Three replaceable jaws, 120 degrees apart, bite a steel bar of 3 to 80 mm and draw it out of a lathe's spindle. Each sits in a 3 mm thick claw, in a hook of 7.5 mm radius that opens toward the bar; the hook's centre is the datum. The claw pivots 22.7 mm behind and 32.2 mm inward of it, 6.7 mm off the bar's axis, and leans from 4 degrees back when open to 60 degrees forward when shut. An M3 x 6 screw comes through the claw 7 mm behind and 9 mm outward of the datum. The bar presses outward with up to 1.7 kN. At a supply pressure of 1.03 bar the jaw presses with only 92 N on a 72 mm bar and must pull 62 N. Operators change jaws at the machine. Make 3,600 a year.

Pulling 62 N with 92 N of pressure asks for 0.67, more than smooth steel gives, so the jaw has to bite. Two sharp edges have flanks that rise at 30 degrees toward the rear.

The front edge, 4.6 mm ahead of the datum, takes bars up to 76 mm. The rear one, 4.9 mm behind, meets larger bars first, while the claw stands nearly upright. A hollow of 5.2 mm radius parts them.

In section the jaw is an L. A 3 mm wide lip of 7.48 mm radius fills the hook and passes the load to the claw. A 2 mm plate beside the claw is tapped M3, and its screw only stops the jaw from turning. The plate is bevelled along the hollow, so that the edges bite only under the lip, in line with the claw. Three jaws close on a 3 mm bar even without the bevel: they would meet only at 1.7 mm across.

It is milled from 16MnCr5 and case-hardened round the edges, over a tough core. The edges are ground last.

CAD program (CadQuery, mm):

```python
"""Jaw."""

import cadquery as cq
from math import cos, radians, sin, sqrt, tan

CLAW_T = 3  # ground on both faces
HOOK_R = 7.5
HEAD_FRONT = -4.6  # from the hook's centre, as are the next two
HEAD_TOP = 12
JAW_SCREW_AT = (7, 9)
FRONT_LEAN = 5
HEAD_R = 1.5
BACK_R = 3
JAW_T = 2  # tapped through: the screw only keeps the jaw from turning in the hook
GRIP_R = 5.2
LIP_PLAY = 0.02
FRONT_EDGE_Y = 3.1
REAR_EDGE_Y = 1.8
EDGE_BEVEL = 30  # both edges are ground sharp, with a flank that rises toward the rear: it bites into the bar and draws it
SIDE_BEVEL = 2.5
JAW_BACK = 8
JAW_HEEL_X = 13.3
M3 = 3
FRONT_EDGE = (HEAD_FRONT, FRONT_EDGE_Y)
REAR_EDGE = (sqrt(GRIP_R**2 - REAR_EDGE_Y**2), REAR_EDGE_Y)
JAW_HEEL = (JAW_HEEL_X, REAR_EDGE_Y + (JAW_HEEL_X - REAR_EDGE[0]) * tan(radians(EDGE_BEVEL)))
BROW_AT = (HEAD_FRONT + (HEAD_TOP - FRONT_EDGE_Y) * tan(radians(FRONT_LEAN)), HEAD_TOP)


def polar(r, angle):
    return r * cos(radians(angle)), r * sin(radians(angle))


def corner(at):
    return cq.selectors.NearestToPointSelector((*at, -JAW_T / 2))


def jaw_outline(stock=0):
    """With stock for grinding on the hollow and on the two edges' flanks."""
    r, rise = GRIP_R - stock, cq.Vector(*polar(1, EDGE_BEVEL))
    front, heel = (cq.Vector(x, y - stock / rise.x) for x, y in (FRONT_EDGE, JAW_HEEL))
    # where each flank meets the hollow
    gullet, rear = (p + rise * (side * sqrt(r**2 - p.cross(rise).z ** 2) - p.dot(rise)) for p, side in ((front, -1), (heel, 1)))
    return (
        cq.Workplane("XY")
        .polyline([gullet, front, cq.Vector(*BROW_AT), cq.Vector(JAW_BACK, HEAD_TOP), heel, rear])
        .threePointArc((0, r), gullet)
        .close()
    )


plate = (
    jaw_outline()
    .extrude(-JAW_T)
    .edges(corner(BROW_AT) + corner(JAW_HEEL))
    .fillet(HEAD_R)
    .edges(corner((JAW_BACK, HEAD_TOP)))
    .fillet(BACK_R)
)

# the lip lies in the claw's hook, which takes the gripping force
lip = jaw_outline().extrude(CLAW_T).intersect(cq.Workplane("XY").circle(HOOK_R - LIP_PLAY).extrude(CLAW_T))

# the plate is bevelled, so that the edges bite only under the lip
bevel = cq.Solid.makeCone(GRIP_R + SIDE_BEVEL, GRIP_R, SIDE_BEVEL, pnt=cq.Vector(0, 0, -JAW_T))

screw_hole = cq.Workplane("XY", origin=(0, 0, -JAW_T)).moveTo(*JAW_SCREW_AT).circle(M3 / 2).extrude(JAW_T + CLAW_T)

result = plate.union(lip).cut(cq.Workplane(obj=bevel)).cut(screw_hole)
```
